Two joints of a robot arm are driven by HTD 5M belts, 9 mm wide, and this pulley sits on the reducer's Ø14.02 input shaft in both. The motor pulleys have 24 and 28 teeth, and the belt stages must slow down by 1.25 and 1.07. Zero is the outer face of the shaft's bearing; a fixed ring with a 25 mm hole, Ø51 outside, stands up to 1 mm, the belt's middle runs at 7.9 mm, the shaft ends at 12.5, and a Ø50 disc under an M4 end screw guides the belt on the outside. Peak torque is 3.2 N m, with frequent reversals, and 3,000 pulleys are needed a year.

Both ratios come out with 30 teeth: 30 / 24 = 1.25 and 30 / 28 = 1.07. One pulley therefore serves both joints.

It is turned from 7075, and the 30 grooves are milled with rounded tips, as we don't hob. 

The pulley has one rim of its own, Ø50 and 1.2 mm thick, on the inside. The loose disc is the second, so the belt slips on from the front. Between them are 9.8 mm for the 9 mm belt. A Ø22 hub reaches through the fixed ring to the bearing, and the rim turns 0.8 mm above that ring.

Reversals would work a plain clamp loose, so the Ø14 bore is a press fit, 0.02 mm under the shaft, with a 5 mm keyway. At peak, 3.2 / 0.007 = 457 N bears on 2 × 7 mm of key side: 33 MPa. The body is 12.8 mm long, just past the shaft's end, so the end screw clamps it.

The model, in CadQuery:

```python
"""Input pulley. z points outward along the shaft; the outer face of the shaft's bearing lies at z = 8.7."""

import math
import cadquery as cq

PITCH, TEETH = 5, 30
RADIUS = PITCH * TEETH / math.tau - 0.57  # at the tips, under the belt's cord
GROOVE = (3.2, 2.2, 0.5)  # HTD groove: diameter of its round, depth, radius of the tips
KEY_DEPTH = 3
CAP_HUB = 8.7
INPUT_END = 21.5
BELT_5M = (9, 9.8)  # width of the belt, and between the rims
RIM_5M = 50


def turned_piece(bore, hub, web, size=0.3):
    """A body of revolution about z, with its square outer corners broken."""
    r, rim = bore / 2, RIM_5M / 2
    floor = INPUT_END - BELT_5M[1]
    profile = [
        (r, CAP_HUB + size),
        (r + size, CAP_HUB),
        (hub - size, CAP_HUB),
        (hub, CAP_HUB + size),
        (hub, web),
        (rim - size, web),
        (rim, web + size),
        (rim, floor - size),
        (rim - size, floor),
        (RADIUS, floor),
        (RADIUS, INPUT_END - size),
        (RADIUS - size, INPUT_END),
        (r + size, INPUT_END),
        (r, INPUT_END - size),
    ]
    return cq.Workplane("XZ").polyline(profile).close().revolve(360, (0, 0, 0), (0, 1, 0))


def keyway_top(bore, key):
    return bore / 2 + key - KEY_DEPTH + 0.2


def cut_keyway(wheel, bore, key):
    return wheel.cut(cq.Workplane("XY").box(keyway_top(bore, key), key, 200, centered=(False, True, True)))


def groove_flank():
    """Half of a groove on the x axis: its root, the point where its round meets the tip's, the middle of the tip's arc, and the tip's top."""
    width, depth, tip = GROOVE
    root, out, apart = RADIUS - depth + width / 2, RADIUS - tip + 0.03, width / 2 + tip
    x = (out**2 + root**2 - apart**2) / (2 * root)
    centre, crest = cq.Vector(root, 0), cq.Vector(x, math.sqrt(out**2 - x**2))
    waist = centre + (crest - centre) * (width / 2 / apart)
    top = crest * ((out + tip) / out)
    middle = crest + ((waist - crest) + (top - crest)).normalized() * tip
    return [(p.x, p.y) for p in (centre - cq.Vector(width / 2, 0), waist, middle, top)]


def flipped(point):
    return (point[0], -point[1])


def toothed(wheel):
    floor = INPUT_END - BELT_5M[1]
    root, waist, middle, top = groove_flank()
    groove = (
        cq.Workplane("XY", origin=(0, 0, floor))
        .moveTo(*waist)
        .threePointArc(middle, top)
        .lineTo(RADIUS + 2, 0)
        .lineTo(*flipped(top))
        .threePointArc(flipped(middle), flipped(waist))
        .threePointArc(root, waist)
        .close()
        .extrude(INPUT_END - floor)
        .val()
    )
    grooves = (
        cq.Workplane("XY")
        .polarArray(0, 0, 360, TEETH)
        .eachpoint(lambda place: groove.moved(place))
    )
    return wheel.cut(grooves)


def make_input_pulley():
    wheel = turned_piece(bore=14, hub=11, web=INPUT_END - 11)
    return cut_keyway(toothed(wheel), 14, 5)


result = make_input_pulley()
```
